Two of these, face to face, grip a trolley's handle and carry an accessory on each side. The handle is a 28 mm tube, bent to a 620 mm radius.

Each half ends in a face 52 mm from the tube's centre. One half gets an umbrella holder, 38 across, with 24 radial teeth: 2.6 wide at the root, 1.2 high, between radii 16.5 and 18.9. The other gets a flat plate, also 38 across. One part must serve for both.

An M6 hexagon bolt (head 10 across flats, 4 high) points outward through the face. Its head mustn't turn, and should sit no more than 5 mm behind the face. M4 screws pull the halves together. The steady load is a full drink cup, 8 N, hanging 174 mm out from the tube's centre; the umbrella's pull in wind will be settled by test. Sun and rain; 3,000 a year.

One mould makes both halves. I use glass-filled nylon, because the clamp must stay tight and stiff outdoors.

The body is a hollow, slightly tapered post, 41 across at the tube and 38 at the face, with a wall of about 3 mm. The cup's 8 N x 174 mm is only 1.4 N m; the umbrella in wind will ask more, and is left to the test. Its open end is cut to the tube's curve, and the core forms both hollow and saddle.

Each half starts 0.5 mm short of the tube's middle, so a 1 mm gap lets the screws squeeze the tube. They pass through two ears, 25 mm either side.

The face is 4 mm thick, with a hexagon pocket behind it for the bolt's head. It has 24 grooves, 1.4 deep for teeth 1.2 high, so the flanks bear and not the tips. The flat plate simply lies across them.

The model, in CadQuery:

```python
"""Clamp half."""

import math
import cadquery as cq

LEFT, RIGHT = -1, 1
SIDES = (LEFT, RIGHT)
CLEARANCE = {3: 3.4, 4: 4.5, 5: 5.5, 6: 6.6, 8: 9.0}
DRAFT = 0.7


def cos(angle):
    return math.cos(math.radians(angle))


def tan(angle):
    return math.tan(math.radians(angle))


TUBE_D = 28
TOOTH_FLANK = 30
HANDLE_R = 620
CLAMP_R, CLAMP_FACE_R, CLAMP_FACE, CLAMP_WALL, CLAMP_GAP, CLAMP_EAR, CLAMP_SCREW = 20.5, 19, 52, 3, 0.5, 5, 25
EYE_TEETH = 24
EYE_TOOTH = (2.6, 1.2)


def half_section(outside):
    points = [(0, outside[0][1]), *outside, (0, outside[-1][1])]
    return cq.Workplane("XZ").polyline(points).close()


def saddle_room(radius):
    """The handle's tube, along X through the origin; its ends bend toward -Y."""
    return (
        cq.Workplane("YZ")
        .circle(TUBE_D / 2)
        .revolve(6, (-radius, 0), (-radius, 1))
        .rotate((0, -radius, 0), (0, -radius, 1), -3)
    )


def rounded_box(size, corner, z0, z1, draft=DRAFT):
    """Has its size at z0 and narrows toward z1."""
    less = 2 * abs(z1 - z0) * tan(draft)
    sections = [
        cq.Sketch()
        .rect(size[0] - cut, size[1] - cut)
        .vertices()
        .fillet(corner - cut / 2)
        .reset()
        .moved(cq.Location((0, 0, z)))
        for z, cut in ((z0, 0), (z1, less))
    ]
    return cq.Workplane("XY").placeSketch(*sections).loft(ruled=True)


def peg(radius, z0, z1, draft=DRAFT):
    """A round boss or core with that radius at z0, narrowing toward z1."""
    return half_section([(radius, z0), (radius - abs(z1 - z0) * tan(draft), z1)]).revolve()


def eye_tooth(inner, outer, deeper=0):
    """A face tooth of the umbrella holder, from z = 0 down; the clamp's grooves are deeper, so that the flanks bear."""
    width, height = EYE_TOOTH
    depth = height + deeper
    root = width / 2 - depth * tan(TOOTH_FLANK)
    return (
        cq.Workplane("YZ")
        .workplane(offset=inner)
        .polyline([(-width / 2, 0), (-root, -depth), (root, -depth), (width / 2, 0)])
        .close()
        .extrude(outer - inner)
    )


# holds the head of an ISO 4017 M6 bolt
bolt_head = (
    cq.Workplane("XY", origin=(0, 0, CLAMP_FACE - 4))
    .polygon(6, 2 * 4.96 / cos(30))
    .extrude(-4)
)

tooth = eye_tooth(CLAMP_FACE_R - 3.2, CLAMP_R, 0.2).val()
teeth = (
    cq.Workplane("XY", origin=(0, 0, CLAMP_FACE))
    .polarArray(0, 0, 360, EYE_TEETH)
    .eachpoint(lambda loc: tooth.moved(loc), True)
)

half = (
    half_section([(CLAMP_R, CLAMP_GAP), (CLAMP_FACE_R, CLAMP_FACE)])
    .revolve()
    .union(rounded_box((20, 2 * CLAMP_SCREW + 11), 9, CLAMP_GAP, CLAMP_EAR, 2))
    .cut(peg(CLAMP_R - CLAMP_WALL, 0, CLAMP_FACE - 4, 1.8))
    .union(peg(8.3, CLAMP_FACE - 3, CLAMP_FACE - 7))
    .cut(bolt_head)
    .cut(saddle_room(HANDLE_R))
    .cut(teeth)
    .cut(cq.Workplane("XY").circle(3.1).extrude(CLAMP_FACE + 1))
    .cut(
        cq.Workplane("XY")
        .pushPoints([(0, side * CLAMP_SCREW) for side in SIDES])
        .circle(CLEARANCE[4] / 2)
        .extrude(CLAMP_FACE + 1)
    )
)

result = half
```
